Each stack of a transformer core is earthed once, to an end beam of the frame. The link carries only a small charging current.

Datum: the beam's flat inner face, level with the top of the yoke.
- The yoke's end stands 20 in from the beam. Its sheets are upright and run toward the beam.
- Contact is made between two sheets, parted by hand, at least 30 deep, about 90 in from the beam.
- The beam has a hole for an M10 bolt, 51 below the datum and 25 to one side of the parted sheets.
- An insulating pad fills the 20 gap from 70 below the datum downward.
- The link must not touch other sheets, which it would short together.

600 a year.

The link has to slip between two sheets without parting them far, so it is copper strip only 0.5 thick, tinned for both contacts. Laser cutting makes the odd outline without a tool, and one fold finishes it.

A blade 24 wide goes 35 down between the sheets. Above the yoke the strip turns toward the beam, with its lower edge 8 clear of the steel. It then drops into the end gap, again 8 from the yoke's end, so it bridges no other sheets.

The leg is 10 wide; a charging current needs no more than its 5 mm².

At the bottom the strip folds square onto the beam, as a tab 24 high with an 11 mm hole. The tab ends 63 below the datum, 7 above the pad.

The part in build123d (millimetres):

```python
"""Earth strip. Rises from between the yoke's sheets, passes over its end and is folded onto the end beam at x = 0."""

from build123d import *

CLEAR = {4: 4.5, 6: 6.6, 8: 9, 10: 11, 12: 13.5}
LIMB_PITCH = 410
UPPER_Z0 = 1012
UPPER_H = 130
UPPER_MID = UPPER_Z0 + UPPER_H / 2
CORE_EARTH_Y, CORE_EARTH_Z = 65, -18  # from the middle of the end beam
LIMB_W = 115
WINDOW_Z0, WINDOW_H = 205, 790
WINDOW_Z1 = WINDOW_Z0 + WINDOW_H
CORE_Z1 = WINDOW_Z1 + LIMB_W
CORE_X = LIMB_PITCH + LIMB_W / 2
END_PAD_T = 20
END_X = CORE_X + END_PAD_T
STRIP_W, STRIP_T, STRIP_DEPTH, STRIP_X, STRIP_Y, STRIP_RISE = 24, 0.5, 35, 400, 90, 8

blade, leg, top = STRIP_X - END_X, END_PAD_T - STRIP_RISE, STRIP_RISE + STRIP_W / 2
bolt_y, bolt_z = CORE_EARTH_Y - STRIP_Y, UPPER_MID + CORE_EARTH_Z - CORE_Z1
with BuildPart() as strip:
    with BuildSketch(Plane.XZ):
        Polygon((blade - STRIP_W / 2, -STRIP_DEPTH), (blade + STRIP_W / 2, -STRIP_DEPTH), (blade + STRIP_W / 2, STRIP_RISE), (-leg, STRIP_RISE),
                (-leg, bolt_z), (-4 * STRIP_T, bolt_z), (-4 * STRIP_T, top), (blade - STRIP_W / 2, top), align=None)
    extrude(amount=-STRIP_T)
    with BuildSketch(Plane.XY.offset(bolt_z)) as fold:
        tip = bolt_y - STRIP_W / 2
        Polygon((-leg, 0), (-STRIP_T, 0), (-STRIP_T, tip), (0, tip), (0, STRIP_T), (-leg, STRIP_T), align=None)
        fillet(fold.vertices().sort_by_distance((-STRIP_T, 0))[0], STRIP_T)
        fillet(fold.vertices().sort_by_distance((0, STRIP_T))[0], 2 * STRIP_T)
    extrude(amount=STRIP_W / 2, both=True)
    with Locations(Plane.YZ.location * Pos(bolt_y, bolt_z)):
        Hole(CLEAR[10] / 2, 2 * STRIP_T)

result = strip.part
```
